A robot joint's output bearing and ring gear lie one behind the other in the housing. Hold them there, and keep gear grease out of the motor behind.

Distances are along the axis, rearward from the output face. The ring gear's rear face is at z 16; its steel runs from the tooth roots at 48.75 mm to 53 mm across. In front, the ring gear bears on the bearing's outer ring, and that ring on a lip of the housing. A shrink fit and three pins keep the gear from turning. The housing has an internal thread M54 x 0.5 from z 16.2 to 19.3. The planet cage, 43 mm across, turns inside at up to 530 rpm and ends at z 19.9. Planets reach radius 24.25 and end at z 15.9. Nothing may stand beyond z 20, where the rotor turns.

The bearing passes on 550 N along the axis and a tilting moment of 7.2 N m. A depot must be able to undo it. Rubbing seals would cost too much drag. Yearly need: 1,500.

The housing's thread suggests a ring nut, which loads the whole ring gear evenly and comes out again. It is 3.3 mm long and ends flush with the thread at z 19.3. Stress in the thread is small: 550 N and the tilting moment together put about 6 N on each millimetre of its edge, some 2 MPa over 3 mm of thread. Weight points to aluminium, and the fine thread and spanner notches to a strong alloy: 7075, turned with thread, clamping face and shield bore in one chucking so that the face is square to the thread.

The front land bears on the ring gear outside 49 mm. Behind it a shield 0.8 mm thick reaches in to 43.4 mm, leaving 0.2 mm all round the cage. That narrow gap holds grease without touching. The shield starts 0.4 mm behind the ring gear, so it clears the planets.

Behind the shield the bore opens to 50 mm. Six round notches, cut 0.8 mm deep into the bore's wall with a 3 mm cutter, let a pin spanner in from the rear. They are 2.7 mm wide at the wall. A few drops of low-strength thread locker keep the nut from working loose as the joint reverses, and still let the spanner undo it.

The part in build123d (millimetres):

```python
"""Bearing retainer. A ring nut: it clamps ring gear and output bearing against the housing's lip, and its shield shuts the grease in round the cage."""

import math
from build123d import *

LEAD_IN = 0.3
OUTPUT_BEARING = (40, 51, 5)
NEEDLES = (4, 7, 7)
WASHER_T = 0.3
Z_BEARING = 3
Z_BEARING_END = Z_BEARING + OUTPUT_BEARING[2]
GREASE_GAP = 0.2                               # all round the cage
PLANET_W, FLOAT = NEEDLES[2], 0.1
RING_RECESS_D = 49
Z_GEARS = Z_BEARING_END + 0.5
Z_TEETH = Z_GEARS + WASHER_T
Z_PLANET = Z_TEETH + FLOAT
Z_RING_END = Z_PLANET + PLANET_W + FLOAT
NUT_D = 54
NUT_BORE = 50
NUT_LAND = 0.4
SHIELD_T = 0.8
SPANNER_R, SPANNER_D, SPANNER_ANGLES = 24.3, 3, range(0, 360, 60)
CAGE_D = 43
Z_HUB_TOP = 19.3
UP = (Align.CENTER, Align.CENTER, Align.MIN)


def polar(r, angle):
    return r * math.cos(math.radians(angle)), r * math.sin(math.radians(angle))


def ring_of(r, angles, z=0):
    return [(*polar(r, a), z) for a in angles]


def chamfered(corners):
    """The points of an outline whose corners are (r, z) or (r, z, chamfer)."""
    points = []
    for k, (r, z, *c) in enumerate(corners):
        for other in (corners[k - 1], corners[(k + 1) % len(corners)]) if c else ():
            share = c[0] / math.hypot(other[0] - r, other[1] - z)
            points.append((r + (other[0] - r) * share, z + (other[1] - z) * share))
        if not c:
            points.append((r, z))
    return points


def half_section(corners):
    with BuildSketch(Plane.XZ) as section:
        with BuildLine():
            Polyline(*chamfered(corners), close=True)
        make_face()
    return section.sketch


SHIELD_BORE, Z_SHIELD = CAGE_D + 2 * GREASE_GAP, Z_RING_END + NUT_LAND
RETAINER_SECTION = [
    (NUT_D / 2, Z_RING_END, LEAD_IN), (NUT_D / 2, Z_HUB_TOP), (NUT_BORE / 2, Z_HUB_TOP), (NUT_BORE / 2, Z_SHIELD + SHIELD_T),
    (SHIELD_BORE / 2, Z_SHIELD + SHIELD_T), (SHIELD_BORE / 2, Z_SHIELD), (RING_RECESS_D / 2, Z_SHIELD), (RING_RECESS_D / 2, Z_RING_END)]

with BuildPart() as retainer:
    revolve(half_section(RETAINER_SECTION), Axis.Z)
    with Locations(*ring_of(SPANNER_R, SPANNER_ANGLES, Z_SHIELD + SHIELD_T)):
        Cylinder(SPANNER_D / 2, Z_HUB_TOP - Z_SHIELD, align=UP, mode=Mode.SUBTRACT)

result = retainer.part
```
